Design the cover of a robot's battery box. It keeps fingers off the cells and carries a load platform. Datum: middle of the deck below; x right, y rearward, z up, mm.

The tray's front wall (outer face y = -35.5) and rear wall (y = 38 to 39.5) both end at z = 27. Tabs with outer faces at x = ±43.8 run from y = 24.5 rearward and up to z = 27, with their front upper corner cut back 3 mm. Threads: M2 in the tabs at y = 31.3, z = 22.6; M2.5 in the front wall at x = ±18.75, z = 21.5.

Four platform posts at x = ±29 bring 12 N each at y = -19 and 8 N each at y = 28, on standoffs that need 4.2 holes.

On the left, give access to a sensor plug (y = -26.5, z = 11.8), lamps (-17.3, 9.5) and a USB-C plug with a 12.35 × 6.5 grip (-7.3, 11.7). A 3.3 square button stem (3, 14.1) and an 8 mm aerial nut (30.5, 14.4) are already in place when the cover comes down. Yearly need: 2,000.

Lid, two sides and a front wall come from one blank of 1.5 mm DC01 steel; the tray closes the rear. The front wall folds off the right side first, then both sides fold down from the lid. Its free end stops 0.2 mm short of the left side, so no corner needs welding.

The lid lies on the tray's two walls, overlapping the rear one by 0.5 mm. The posts bend it little: about 21 N at the front wall × 16 mm is 340 N mm, or 12 MPa across the lid beside the post holes.

The lid joins the sides only between y = -26 and 26, with relief slots at the ends. Behind that the tray's tabs can stand right under the lid.

The plugs get closed windows, 13 × 7.5 mm for USB-C. The button's stem and the aerial's nut get notches open at the bottom, because the cover is lowered over them. Screw holes are 2.6 and 3.1 mm, which takes up folding error. Each side has only one, at y = 31.3, over the thread in the tray's tab; a second at y = -31.3 would meet no thread.

The part in CadQuery (millimetres):

```python
"""Box cover. z = 0 is its lower edge, 5 mm above the top of the deck."""

import math

import cadquery as cq

SIDES = (-1, 1)
M2 = 2
M2_5 = 2.5
COARSE = {M2: 2.6, M2_5: 3.1}
STANDOFF_D = 4.2
BOX_L, BOX_W, BOX_H, BOX_T, BOX_R = 91, 74, 23.5, 1.5, 1
BOX_BEND = BOX_R + BOX_T
BOX_GAP = 0.2
FOLD_Y, RELIEF, EAR_DROP, EAR_SETBACK = 26, 1.5, 0.5, 0.3
FRONT_SCREW_X, FRONT_SCREW_Z = 18.75, 16.5
SIDE_SCREW_Y, SIDE_SCREW_Z = 31.3, 17.6
BAY_L, LID_LAP = 72, 0.5  # between the tray's walls, for a pack of 70 in its liner; the lid lies on the rear wall
SENSOR_PORT_Y, LAMP_Y, USB_Y, SWITCH_Y = -26.5, -17.3, -7.3, 3
PORTS = [(SENSOR_PORT_Y, 6.8, 11, 5), (LAMP_Y, 4.5, 3, 4.5), (USB_Y, 6.7, 13, 7.5)]  # y, z, wide, high; the last takes a USB-C plug's 12.35 x 6.5 grip
SWITCH_NOTCH, AERIAL_NOTCH = (4.6, 11.6), (12, 14.6)  # wide, high
POST_X, POST_Y = 29, (-19, 28)
POSTS = [(s * POST_X, y) for y in POST_Y for s in SIDES]


def bend(centre, first, second, length, inner, thickness):
    """A sheet's bend about centre, between the outward directions first and second; it runs along first x second."""
    normal = cq.Vector(*first).cross(cq.Vector(*second))
    outer = inner + thickness
    c = math.sqrt(0.5)
    return (
        cq.Workplane(cq.Plane(origin=centre, xDir=first, normal=normal))
        .moveTo(inner, 0)
        .lineTo(outer, 0)
        .threePointArc((outer * c, outer * c), (0, outer))
        .lineTo(0, inner)
        .threePointArc((inner * c, inner * c), (inner, 0))
        .close()
        .extrude(length)
    )


COVER_X, COVER_FOLD_Z = BOX_L / 2 - BOX_BEND, BOX_H - BOX_BEND
WALL_Y = BOX_W / 2 - BOX_BEND
INSIDE_Y = BOX_W / 2 - BOX_T
EAR_TOP = BOX_H - EAR_DROP


def lid():
    plane = cq.Workplane("XY", origin=(0, 0, BOX_H))
    length = BOX_T - BOX_GAP + BAY_L + LID_LAP
    return (
        plane.moveTo(0, BOX_GAP - INSIDE_Y + length / 2)
        .rect(2 * (COVER_X - EAR_SETBACK), length)
        .extrude(-BOX_T)
        .union(plane.rect(2 * COVER_X, 2 * FOLD_Y).extrude(-BOX_T))
        .cut(plane.rarray(2 * COVER_X, 2 * FOLD_Y + RELIEF, 2, 2).slot2D(2 * RELIEF, RELIEF).extrude(-BOX_T))
        .cut(plane.pushPoints(POSTS).circle(STANDOFF_D / 2).extrude(-BOX_T))
    )


def port(y, z, width, height, radius):
    """A rounded opening's tool, through the left side."""
    return (
        cq.Workplane("YZ", origin=(-BOX_L / 2, y, z))
        .rect(width, height)
        .extrude(BOX_T)
        .edges("|X")
        .fillet(radius)
    )


def flank(side):
    """A side of the cover. The right one ends where the front wall folds off it."""
    front = -WALL_Y if side > 0 else -BOX_W / 2
    plane = cq.Workplane("YZ", origin=(side * BOX_L / 2, 0, 0))
    depth = -side * BOX_T
    wall = (
        plane.moveTo((front + BOX_W / 2) / 2, EAR_TOP / 2)
        .rect(BOX_W / 2 - front, EAR_TOP)
        .extrude(depth)
        .edges("|X and >Y")
        .fillet(1)
        .cut(
            plane.moveTo(0, COVER_FOLD_Z + BOX_BEND / 2)
            .rect(2 * (FOLD_Y + RELIEF), BOX_BEND)
            .extrude(depth)
        )
        .cut(plane.moveTo(SIDE_SCREW_Y, SIDE_SCREW_Z).circle(COARSE[M2] / 2).extrude(depth))
    )
    if side < 0:
        for y, z, width, height in PORTS:
            wall = wall.cut(port(y, z, width, height, 1))
        wall = wall.cut(port(SWITCH_Y, 0, SWITCH_NOTCH[0], 2 * SWITCH_NOTCH[1], 1))
        wall = wall.cut(port(BOX_W / 2, 0, 2 * AERIAL_NOTCH[0], 2 * AERIAL_NOTCH[1], 2))
        wall = (
            wall.edges("|X")
            .edges(cq.selectors.BoxSelector((-BOX_L, -FOLD_Y, -0.1), (0, FOLD_Y, 0.1)))
            .fillet(1)
        )
    return wall


def front_wall():
    """The cover's front wall."""
    width = COVER_X + BOX_L / 2 - BOX_T - BOX_GAP
    plane = cq.Workplane("XZ", origin=(0, -BOX_W / 2, 0))
    screws = [(s * FRONT_SCREW_X, FRONT_SCREW_Z) for s in SIDES]
    return (
        plane.moveTo(COVER_X - width / 2, EAR_TOP / 2)
        .rect(width, EAR_TOP)
        .extrude(-BOX_T)
        .cut(plane.pushPoints(screws).circle(COARSE[M2_5] / 2).extrude(-BOX_T))
    )


cover = lid()
for s in SIDES:
    cover = cover.union(
        bend((s * COVER_X, s * FOLD_Y, COVER_FOLD_Z), (s, 0, 0), (0, 0, 1), 2 * FOLD_Y, BOX_R, BOX_T)
    )
    cover = cover.union(flank(s))
cover = cover.union(bend((COVER_X, -WALL_Y, 0), (0, -1, 0), (1, 0, 0), EAR_TOP, BOX_R, BOX_T))
cover = cover.union(front_wall())

result = cover
```
